Two square steel tubes, 38.1 mm high, run along the edges of a bridge plate, 153.8 mm apart. This short member ties them together at five places, so that they work as one frame; it is welded to both.

At two of the places it also carries a cable tray, whose underside is 38.1 mm above the plate. The tray is held by one M5 screw, 27 mm forward of the member's middle, under about 60 N. The screw goes in from above, and there is no room for a nut.

At the two outermost places the plate has 5.5 mm tool holes, centred 22 mm to either side of the member's line. They must stay open. One pattern for all five places, please: fifty a year.

The tool holes leave 44 - 5.5 = 38.5 mm between them. A 38.1 mm square tube just fits, and its height also brings the tray to the right level and matches the tubes that it joins.

It is S235, sawn to 153.8 mm so that it fills the gap and both ends can be welded on the three sides that are clear of the plate.

The 6.35 mm wall is thick enough to hold an M5 thread by itself, so the tray's screw needs no nut. The thread goes through the top wall only, 27 mm off the middle.

The ends are not welded along the plate, so the tube is not sealed, but little air may pass there; that same hole gives the hot air a sure way out. For this reason, and to keep one pattern, all five have it, although only two take a screw.

The part in CadQuery (millimetres):

```python
"""Cross rib. It lies along x, with -x to the front; the origin is in the tube's middle, 19.05 above the plate."""

import cadquery as cq

TUBE_CORNER = 1.5  # outer radius, in walls
MODULE_Y = 115
BRIDGE_STROKE = 1200
BRIDGE_Y, BRIDGE = MODULE_Y + BRIDGE_STROKE / 2, (2090, 230)
RIB_TUBE = (38.1, 38.1, 6.35)
BRIDGE_CHAIN_AT = (-230, 688)

width, height, wall = RIB_TUBE
length = BRIDGE[1] - 2 * width

bore = (
    cq.Workplane("XY")
    .box(length, width - 2 * wall, height - 2 * wall)
    .edges("|X")
    .fillet((TUBE_CORNER - 1) * wall)
)
hole = (
    cq.Workplane("XY")
    .center(BRIDGE_CHAIN_AT[1] - BRIDGE_Y, 0)
    .circle(5 / 2)
    .extrude(height)
)
rib = (
    cq.Workplane("XY")
    .box(length, width, height)
    .edges("|X")
    .fillet(TUBE_CORNER * wall)
    .cut(bore)
    .cut(hole)
)

result = rib
```
